- A compound gear that takes a servo motor's speed down and passes it on; it turns at about 2,700 rpm.
- Datum: its own underside, on the pin's axis.
- Runs free on a hardened pin of 2.01 mm; a brass face supports it 0.1 mm below.
- Driven by a 9-tooth pinion, module 0.3, profile shift 0.45, at 8.5 mm, spanning z = -0.7 to 1.1. Reduction about 5.2.
- Drives a 58-tooth wheel, module 0.25, shift -0.40, at 8.9 mm, spanning z = 1.1 to 2.2. Reduction about 4.5.
- Another gear on the same pin rests above, its underside at z = 2.6.
- An output shaft 6.5 mm across stands 10.75 mm away.
- Up to 0.11 N m at stall. Greased. Reaming is possible from 2 mm up.
- 20,000 a year.

The ratios give 47 teeth for the wheel and 13 for the pinion. The wheel comes to 14.6 mm across and passes the output shaft with 0.2 mm to spare.

At stall the pinion pushes with 0.107 / 0.00163 = 66 N on teeth of module 0.25, so I use 16MnCr5, case-hardened. Metal injection moulding makes both sets of teeth in one piece and leaves nothing to press together.

The wheel carries little and is only 0.75 mm thick, which keeps it under the next wheel. The pinion runs up to 2.3 mm to cover that wheel's full face. A plain nib, 2.8 mm across, stands 0.2 mm higher and carries the gear above, so no teeth rub.

The bore is reamed to 2.03 before hardening. That is 0.02 of play, a little loose, but this far from the output it hardly shows. For the same reason the wheel's teeth are thinned to give 0.05 mm of backlash.

The part in CadQuery (millimetres):

```python
"""First gear."""

import math
import cadquery as cq

first_centres = 8.5
pressure_angle, backlash = 20.0, 0.025
fast_backlash = 0.05  # of the first two stages, where it hardly shows at the output; their wheels' teeth are thinned for it
addendum, dedendum, root_fillet = 0.9, 1.2, 0.38  # in modules; cut short, the hardened tips keep a land of 0.4 module


def involute(angle):
    return math.tan(angle) - angle


def wheel_for(pinion, teeth, centres):
    """The wheel that meshes with this pinion at the given centre distance."""
    module, count, shift = pinion
    angle = math.radians(pressure_angle)
    working = math.acos(module * (count + teeth) / 2 * math.cos(angle) / centres)
    return module, teeth, (involute(working) - involute(angle)) * (count + teeth) / (2 * math.tan(angle)) - shift


motor_pinion = (0.3, 9, 0.45)
pinion_1 = (0.25, 13, 0.5)
wheel_1 = wheel_for(motor_pinion, 47, first_centres)
wheel_1_t = 0.75
pinion_1_h = 2.3
gear_1_h = 2.5
nib_d = 2.8
gear_1_bore = 2.03  # this fast gear's play hardly shows at the output


def polar(radius, angle):
    return radius * math.cos(angle), radius * math.sin(angle)


def tip_radius(gear):
    module, teeth, shift = gear
    return module * (teeth / 2 + shift + addendum)


def spur_outline(gear, thin=backlash / 2):
    """Involute teeth with filleted roots, the first one on +x; thin is this gear's share of the backlash."""
    module, teeth, shift = gear
    angle, tip, rho = math.radians(pressure_angle), tip_radius(gear), root_fillet * module
    base, root = module * teeth / 2 * math.cos(angle), tip - (addendum + dedendum) * module

    def half(radius):
        return (math.pi / 2 + 2 * shift * math.tan(angle) - thin / module) / teeth + involute(angle) - involute(math.acos(base / radius))

    # the fillet's centre lies at the angle foot; it meets the flank at the radius start
    start = math.hypot(base, math.sqrt((root + rho) ** 2 - base ** 2) - rho)
    foot = half(root + rho) + rho / base
    middle = start + 0.4 * (tip - start)
    pitch = 2 * math.pi / teeth
    outline = cq.Workplane("XY").moveTo(*polar(root, -foot))
    for here in (k * pitch for k in range(teeth)):
        outline = (
            outline
            .radiusArc(polar(start, here - half(start)), rho)
            .threePointArc(polar(middle, here - half(middle)), polar(tip, here - half(tip)))
            .threePointArc(polar(tip, here), polar(tip, here + half(tip)))
            .threePointArc(polar(middle, here + half(middle)), polar(start, here + half(start)))
            .radiusArc(polar(root, here + foot), rho)
            .threePointArc(polar(root, here + pitch / 2), polar(root, here + pitch - foot))
        )
    return outline.close()


wheel = spur_outline(wheel_1, fast_backlash - backlash / 2).extrude(wheel_1_t)
pinion = spur_outline(pinion_1).extrude(pinion_1_h)
nib = cq.Workplane("XY").circle(nib_d / 2).extrude(gear_1_h)  # carries the gear above
bore = cq.Workplane("XY").circle(gear_1_bore / 2).extrude(gear_1_h)

result = wheel.union(pinion).union(nib).cut(bore)
```
